This is the inner web of a cross beam that carries a palletizer's weight out to two wide-set feet. Heights are from the floor and widths from the centre line: the deck's underside is at 130 mm, the beam's end caps have their inner faces at ±565, the skid's sides meet the web at ±277 and the feet stand at ±535. One foot may be loaded with 2.5 kN. Two 12 mm optical sensors, at ±410 and 60 mm high, look out through the web from just behind it, and two 4.3 mm leads leave through it at the centre, 100 mm high. The skid's lower edge is 10 mm up. The surroundings are wet-wiped and hands reach in; 150 a year.

The web works as a cantilever from the skid's side to the foot: 2.5 kN × 0.258 m = 645 N·m. I make it one plate from cap to cap, 1130 × 120 × 5 mm, in laser-cut 304. Taken alone, its section modulus is 5 × 120² / 6 = 12 000 mm³, so the stress at the side is 54 MPa. With both feet loaded, the same moment reaches the centre, where the hole for the leads raises it to about 70 MPa, still well below the steel's yield of about 210 MPa.

Each sensor looks through a slot of 72 × 14 mm, 1 mm clear above and below its 12 mm body. The slots lie near mid-height, where bending stress is low. Their edges are broken by 0.4 mm on both faces because hands reach them.

The leads pass a Ø20 hole on the centre line, which leaves room for a lining. The top edge and the ends lie in welds and stay as cut. The lower edge is open 10 mm above the floor, where a hand that wipes the web or reaches in to a sensor would meet it sharp from the laser, so it is broken by 0.4 mm on both faces, like the slots.

The model, in build123d:

```python
"""Beam front. It runs from cap to cap and takes the load of the sides out to the feet.

The plate lies flat: x runs along the beam from its middle, and y up from the lower edge, which is 10 mm above the floor.
"""

from build123d import *

class SKID:
    """Sizes of the skid and its cross beam."""

    t, z0, z1, x1, half = 5, 10, 135, 898, 280
    beam_x, beam_half = (-748, -572), 570
    pockets, pocket_w, pocket_z = (-65, 425), 190, 80
    bar, bar_z, foot_y, tip_y, eye_z = 30, 30, 245, 535, 78
    slot, slot_z, side_slot_x, beam_slot_y = (72, 14), 60, -510, 410


class BEAM_LEADS:
    """The lined hole by which two sensors' leads leave the cross beam."""

    hole, bore, z = 20, 18, 100


EDGE_BREAK = 0.4
UNDERSIDE, TOP = 0, -1
SKID_H = SKID.z1 - SKID.t - SKID.z0
ground = True

with BuildPart() as front:
    with BuildSketch():
        Rectangle(2 * (SKID.beam_half - SKID.t), SKID_H, align=(Align.CENTER, Align.MIN))
        with Locations(*[(side * SKID.beam_slot_y, SKID.slot_z - SKID.z0) for side in (-1, 1)]):
            SlotOverall(*SKID.slot, mode=Mode.SUBTRACT)
    extrude(amount=SKID.t)
    if ground:
        lower = [front.faces().sort_by()[k].outer_wire().edges().sort_by(Axis.Y)[0] for k in (TOP, UNDERSIDE)]  # open above the floor, where hands meet it
        chamfer(lower + [edge for k in (TOP, UNDERSIDE) for slot in front.faces().sort_by()[k].inner_wires() for edge in slot.edges()], EDGE_BREAK)
    with Locations((0, BEAM_LEADS.z - SKID.z0)):
        Hole(BEAM_LEADS.hole / 2)

result = front.part
```
